In a vacuum filter funnel a thin membrane disc needs support from below while water drains through it.

The well it sits in, from the membrane's underside as zero:
- 41 mm diameter, 3 mm deep at the wall;
- the floor is a cone that falls another 3 mm to a 6.4 mm drain in the centre.

Requirements:
- Top flush with zero. Membranes may be only 0.1 mm thick and must not sag or tear.
- Full vacuum: 0.1 N/mm² over the opening, about 130 N.
- Water from the whole filter area must reach the drain.
- Stays in when the base is turned over, yet comes out for cleaning with a pick from above or a rod up the drain.
- Touches the sample: no metal. 121 °C steam.
- 5,000 a year.

The load is modest but the top must be fine and smooth, so this is an injection moulding in PPSU, which stands the steam. The mould parts at the floor of the grooves, and the ejectors push from below, so the membrane's side stays unmarked.

Fifteen ring grooves, 0.6 mm wide and 0.35 mm deep at 0.9 mm pitch, collect water without leaving the membrane a wide span. They cross nine radial slots that flare downward. Between the slots, nine ribs stand on the conical floor. The 1.7 mm plate overhangs each rib by at most about 5 mm, which gives roughly 4 MPa under vacuum.

To stay put, the rim is a separate spring: 1.2 mm thick, 0.6 mm clear of the plate and joined to it at three ties. Midway between ties, three nubs stand 0.15 mm proud of the well's wall and bend the rim in. A 3 mm notch at each tie takes a pick and drains the gap round the rim.

CAD program (CadQuery, mm):

```python
"""Support screen."""

from math import radians, tan
import cadquery as cq

DRAFT = 0.2  # draws in the rim's top edge, and keeps the nubs' tips above the foot of the well's wall
PLAY = 0.1
ROOT = 0.4
OPEN_R = 20.5
SEAT_H = 4
DECK_Z = 85
WELL_DEPTH = 3
FLOOR_FALL = 3
STEM_TIP_R = 3.8
STEM_TAPER = 0.7
STEM_WALL = 1.6
SCREEN_T, SCREEN_RIM_W, SCREEN_PLAY, SCREEN_RIBS, SCREEN_RIB = 1.7, 1.2, 0.2, 9, 1.3
FURROWS, FURROW_PITCH, FURROW_DEPTH, SLOT_W, SLOT_FLARE = 15, 0.9, 0.35, 0.6, 9
TIES, TIE_W, PRY_W, NUB_R, NUB_GRIP = 3, 5.5, 3, 0.6, 0.15


def profile(*corners):
    """A closed outline on XZ through corners (r, z)."""
    return cq.Workplane("XZ").polyline(corners).close()


def level(z):
    """A workplane parallel to XY at height z."""
    return cq.Workplane("XY", origin=(0, 0, z))


WELL_Z = SEAT_H - WELL_DEPTH
DRAIN_Z = WELL_Z - FLOOR_FALL
DRAIN_R = STEM_TIP_R - STEM_WALL + (DECK_Z + DRAIN_Z) * tan(radians(STEM_TAPER))

edge = OPEN_R - SCREEN_PLAY
rim = edge - SCREEN_RIM_W
plate, depth, bed = rim - SLOT_W, WELL_DEPTH + FLOOR_FALL, -FURROW_DEPTH
rings = [plate - (k + 2) * FURROW_PITCH for k in range(FURROWS)]
nub = profile(
    (0, -FURROW_DEPTH), (0, DRAFT - WELL_DEPTH), (NUB_R, -SCREEN_T), (NUB_R, -FURROW_DEPTH)
).revolve()

# Ribs and rim stand on the base's floor
screen = (
    level(-SCREEN_T)
    .polarArray((DRAIN_R + plate) / 2, -90, 360, SCREEN_RIBS)
    .rect(plate - DRAIN_R - 2, SCREEN_RIB)
    .extrude(SCREEN_T - depth, taper=1)
)
screen = screen.union(
    profile(
        (rim, 0),
        (rim, -FURROW_DEPTH),
        (rim + PLAY, -depth),
        (edge - PLAY, -depth),
        (edge, -FURROW_DEPTH),
        (edge - DRAFT, 0),
    ).revolve()
)
screen = screen.intersect(
    profile((DRAIN_R, 0), (DRAIN_R, -depth), (OPEN_R, -WELL_DEPTH), (OPEN_R, 0)).revolve()
)
screen = screen.union(
    profile(
        (0, 0), (0, -SCREEN_T), (plate - ROOT, -SCREEN_T), (plate, -FURROW_DEPTH), (plate, 0)
    ).revolve()
)
for r in rings:
    screen = screen.cut(
        profile(
            (r - SLOT_W / 2, 0),
            (r - SLOT_W / 4, -FURROW_DEPTH),
            (r + SLOT_W / 4, -FURROW_DEPTH),
            (r + SLOT_W / 2, 0),
        ).revolve()
    )

# Slots between the ribs widen downward
slot_r, slot_l = (rings[0] + rings[-1]) / 2, FURROWS * FURROW_PITCH
flare = 2 * SCREEN_T * tan(radians(SLOT_FLARE))
screen = screen.cut(
    level(bed)
    .polarArray(slot_r, 90, 360, SCREEN_RIBS)
    .rect(slot_l, SLOT_W)
    .extrude(FURROW_DEPTH)
)
screen = screen.cut(
    level(bed - SCREEN_T)
    .polarArray(slot_r, 90, 360, SCREEN_RIBS)
    .rect(slot_l + flare, SLOT_W + flare)
    .extrude(SCREEN_T, taper=SLOT_FLARE)
)
screen = screen.union(
    level(bed)
    .polarArray(plate, -90, 360, TIES)
    .rect(2 * SCREEN_RIM_W - SLOT_W, TIE_W)
    .extrude(FURROW_DEPTH - SCREEN_T, taper=1)
)

# At each tie a notch takes a pick, and drains the gap round the rim
for z, inner in ((0, edge - SLOT_W), (-SCREEN_T, plate)):
    screen = screen.cut(
        level(z)
        .polarArray((inner + OPEN_R) / 2, -90, 360, TIES)
        .rect(OPEN_R - inner, PRY_W)
        .extrude(-depth)
    )
screen = screen.union(
    cq.Workplane("XY")
    .polarArray(OPEN_R + NUB_GRIP - NUB_R, 90, 360, TIES)
    .eachpoint(lambda loc: nub.val().moved(loc), True)
)

result = screen
```
